The fuselage of our camera drone is two thin half shells that meet on the vertical mid-plane. Design the piece that joins them along the bottom of the tail cone and locates two bulkheads there.

Distances run aft from the main wing joiner, heights from the ground. The shells' inner face at the seam is 168 mm high at 397 mm aft and 171 mm at 536 mm aft, nearly straight between. The belly opening's frame ends at 397 mm and the tail shell's lip begins at 536 mm; stay between them. The bulkheads are 3 mm thick, centred at 400 and 530 mm. Their lower edges may be notched up to 25 mm wide and 2 mm deep.

The seam carries tail loads, and the bulkheads must stand in the right place without a jig. We build 200 aircraft a year.

The joint needs overlap on both shells and something for the bulkheads to stand against. I make a strip 20 mm wide, so each shell gets about 10 mm of bonding face. It is 1.2 mm thick and follows the shells' inner curve with 0.15 mm left for adhesive.

Ridges 1.5 mm wide and 3 mm high locate the bulkheads, with 0.1 mm of play at each face. The rear bulkhead has a ridge on both sides. The front one has a ridge only behind it, because the strip has to stop before the belly frame, at 397.15 mm aft, and leaves no room for another 1.5 mm wide. Nothing on this strip stops that bulkhead from moving forward, so as drawn it misses the need to place both without a jig. It must get a narrower ridge ahead of that bulkhead, from 398.4 mm aft to the strip's end, which is 1.25 mm wide. On a strip without it, push the bulkhead back against its ridge and hold it there while the adhesive sets; it then stands 0.1 mm aft of its nominal place.

Sintered PA12 gives the curved face and the ridges in one piece without a tool, which suits 200 a year. The strip is about 139 mm long, leaving a bond gap at each end.

The part in FreeCAD (millimetres):

```python
"""Rear keel. y runs forward from the main wing joiner, so distances aft are negative; z is the height above the ground."""

import math
import FreeCAD as App
import Part
from FreeCAD import Vector

GLUE = 0.15  # bond line
PLY = 3  # ribs, spars and bulkheads
HULL = [(-866, 13, 191, 215), (-820, 19, 185, 223), (-750, 26, 180, 232), (-675, 33, 175, 240), (-620, 38, 172, 247), (-535, 46, 169, 260),
        (-425, 55, 167, 277), (-335, 64, 163, 290), (-250, 73, 157, 301), (-170, 80, 150, 310), (-90, 83, 145, 316), (0, 83, 144, 316),
        (50, 82, 144, 314), (150, 78, 146, 301), (225, 71, 151, 287), (265, 64, 157, 277), (300, 55, 165, 266), (330, 42, 176, 253),
        (350, 27, 190, 239), (361, 14, 202, 228), (365, 5, 210, 220)]
HULL_FULLNESS = 2.4
SHELL = 1.8
TAIL_JOINT = -548
NOSE_JOINT = 265
LAP = 12  # of the tail in the half shells
STRIP_WIDTH, STRIP, RIDGE = 20, 1.2, (1.5, 3)  # both half shells lap onto the seam strips, whose ridges hold the formers in place
FRAME_YS = (-120, 25, 127)  # ring frames
BULKHEAD_YS = (-202, -400, -530)
BELLY_YS = (-390, -212)
SIDES = (1, -1)


def block(xs, ys, zs):
    corner, far = zip(sorted(xs), sorted(ys), sorted(zs))
    return Part.makeBox(*(b - a for a, b in zip(corner, far)), Vector(*corner))


def polar(radius, angle):
    return radius * math.cos(math.radians(angle)), radius * math.sin(math.radians(angle))


def row_at(rows, y):
    """The row at y, on curves that pass through the given rows and never overshoot them."""
    rates = [[(v - u) / (b[0] - a[0]) for u, v in zip(a, b)] for a, b in zip(rows, rows[1:])]
    slopes = [rates[0], *([2 * p * q / (p + q) if p * q > 0 else 0 for p, q in zip(a, b)] for a, b in zip(rates, rates[1:])), rates[-1]]
    k = min(max(sum(r[0] <= y for r in rows) - 1, 0), len(rows) - 2)
    h = rows[k + 1][0] - rows[k][0]
    t = (y - rows[k][0]) / h
    return tuple((1 + 2 * t) * (1 - t) ** 2 * a + t * (1 - t) ** 2 * h * p + t * t * (3 - 2 * t) * b + t * t * (t - 1) * h * q
                 for a, b, p, q in zip(rows[k], rows[k + 1], slopes[k], slopes[k + 1]))


def oval(rows, y, wall, fullness):
    """The section at y, one wall inside the skin. Fullness 2 is an ellipse."""
    here, ahead = row_at(rows, y), row_at(rows, y + 0.01)
    inset = [wall * math.hypot(1, (b - a) / 0.01) for a, b in zip(here, ahead)]
    half, bottom, top = here[1] - inset[1], here[2] + inset[2], here[3] - inset[3]
    points = []
    for k in range(20):
        u, v = polar(1, 18 * k - 81)
        reach = (abs(u) ** fullness + abs(v) ** fullness) ** (-1 / fullness)
        points.append(Vector(half * u * reach, y, (top + bottom) / 2 + (top - bottom) / 2 * v * reach))
    curve = Part.BSplineCurve()
    curve.interpolate(Points=points, PeriodicFlag=True, Parameters=[float(k) for k in range(21)])
    return Part.Wire([curve.toShape()])


def body(rows, start, end, wall, fullness, count):
    """A loft from start to end."""
    shares = [k / (count - 1) for k in range(count)]
    return Part.makeLoft([oval(rows, start + (end - start) * s, wall, fullness) for s in shares], True, False, False, 8)


def hull(start, end, wall=0.0):
    return body(HULL, start, end, wall, HULL_FULLNESS, 2 + round((end - start) / 32))


def inside(wall):
    """The room inside the half shells, one wall under their outer face."""
    return hull(TAIL_JOINT - 1, NOSE_JOINT + 1, wall)


KEEL_ZS = (130, 200)
BELLY_LAP = 7
start = TAIL_JOINT + LAP + GLUE
end = BELLY_YS[0] - BELLY_LAP - GLUE
zs = KEEL_ZS

xs, reach = (-STRIP_WIDTH / 2, STRIP_WIDTH / 2), PLY / 2 + 0.1
# the ridges are left standing where the room above the strip is interrupted
ridges = [block((-STRIP_WIDTH, STRIP_WIDTH), (y + side * reach, y + side * (reach + RIDGE[0])), zs)
          for y in FRAME_YS + BULKHEAD_YS for side in SIDES if start < y + side * (reach + RIDGE[0]) < end]
room = inside(SHELL + GLUE + STRIP)
for ridge in ridges:
    room = room.cut(ridge)

strip = block(xs, (start, end), zs)
strip = strip.common(inside(SHELL + GLUE))
strip = strip.cut(inside(SHELL + GLUE + STRIP + RIDGE[1]))
strip = strip.cut(room)

result = strip
Part.show(result)
```
